A carrying handle rises through the plastic deck of a 16 kg robot, and fingers need a well around it. Datum: the deck's top face, at the handle's centre. The handle is a closed loop, 97 long in x and 22 wide in y. It stands on a metal plate 46 below the deck and its top is 8 above it. The deck's opening is 103 × 117.

The plate has M4 threads at x ±25, y ±42. Around the handle's foot lies a foam gasket of 104 × 36, 3 thick when free, which should end up squeezed to 2 so that spilt water stays out of the electronics below. The well must also hold the edge of the deck's opening down. The handle takes the lifting load; yours sees fingers and grit. Make 120 a year.

The well has to seal at the bottom and hold the deck at the top, so its depth is the size that matters. Its floor lies 44 mm below the deck, 2 mm above the plate. Four feet, 11 mm across and 2 mm high, stand on the plate under the M4 screws. They stop the floor there, so the gasket is squeezed to 2 mm however hard the screws are pulled.

The gasket doesn't guard the screw holes. They are 4.5 mm wide and lie at y ±42, while the gasket ends at y ±18, so water standing in the well would seep past plain screw heads and out under the feet. Each screw therefore has a rubber-faced M4 sealing washer under its head, with the rubber on the floor. Even a washer 2 mm thick leaves an M4 × 10 screw 4 mm of thread in the plate, after 2 mm of floor and 2 mm of foot.

A slot of 98 × 23 mm lets the tray drop over the handle with 0.5 mm all round. The cavity is 98 × 112 mm and leaves 45 mm on each side of the handle for gloved fingers. The rim, 110 × 124 mm, overlaps the deck's opening by 3.5 mm on every side and stands 4 mm high, with its edges rounded 1.5 mm.

With 2 mm walls, in PA12 printed from powder, it needs no mould. It is painted to match the deck.

The part in build123d (millimetres):

```python
"""Handle tray. The finger well under the handle; its origin is on the deck."""

from build123d import *

DECK_Z = 274
TRAY_L = 110
TRAY_W = 124
TRAY_RIM = 4
TRAY_LIP = 4
TRAY_R = 8
TRAY_WALL = 2
TRAY_SCREWS = [(s * 25, t * 42) for s in (-1, 1) for t in (-1, 1)]
HANDLE_L = 97
HANDLE_W = 22
HANDLE_PLAY = 0.5
GASKET_GAP = 2
PLATE_T = 6
TOP_Z = 222
HANDLE_Z = TOP_Z + PLATE_T
TRAY_FLOOR_Z = HANDLE_Z + GASKET_GAP
CLEAR = {2.5: 2.9, 3: 3.4, 4: 4.5, 5: 5.5, 6: 6.6}
UP, DOWN = (Align.CENTER, Align.CENTER, Align.MIN), (Align.CENTER, Align.CENTER, Align.MAX)

inner, depth = (TRAY_L - 2 * TRAY_LIP, TRAY_W - 2 * TRAY_LIP), DECK_Z - TRAY_FLOOR_Z
with BuildPart() as tray:
    with BuildSketch():
        RectangleRounded(TRAY_L, TRAY_W, TRAY_R)
    extrude(amount=TRAY_RIM)
    with BuildSketch():
        RectangleRounded(*inner, TRAY_R - TRAY_LIP)
    extrude(amount=-depth)
    with BuildSketch(Plane.XY.offset(TRAY_RIM)):
        RectangleRounded(inner[0] - 2 * TRAY_WALL, inner[1] - 2 * TRAY_WALL, TRAY_R - TRAY_LIP - 1)
    extrude(amount=TRAY_WALL - depth - TRAY_RIM, mode=Mode.SUBTRACT)
    fillet(tray.faces().sort_by(Axis.Z)[-1].edges(), 1.5)
    # Feet on the top plate, and the opening that passes over the handle
    with Locations(*[(x, y, -depth) for x, y in TRAY_SCREWS]):
        Cylinder(5.5, GASKET_GAP, align=DOWN)
        Hole(CLEAR[4] / 2)  # sealed by a rubber-faced washer under the screw's head
    with Locations((0, 0, -depth)):
        Box(HANDLE_L + 2 * HANDLE_PLAY, HANDLE_W + 2 * HANDLE_PLAY, TRAY_WALL, align=UP, mode=Mode.SUBTRACT)

result = tray.part
```
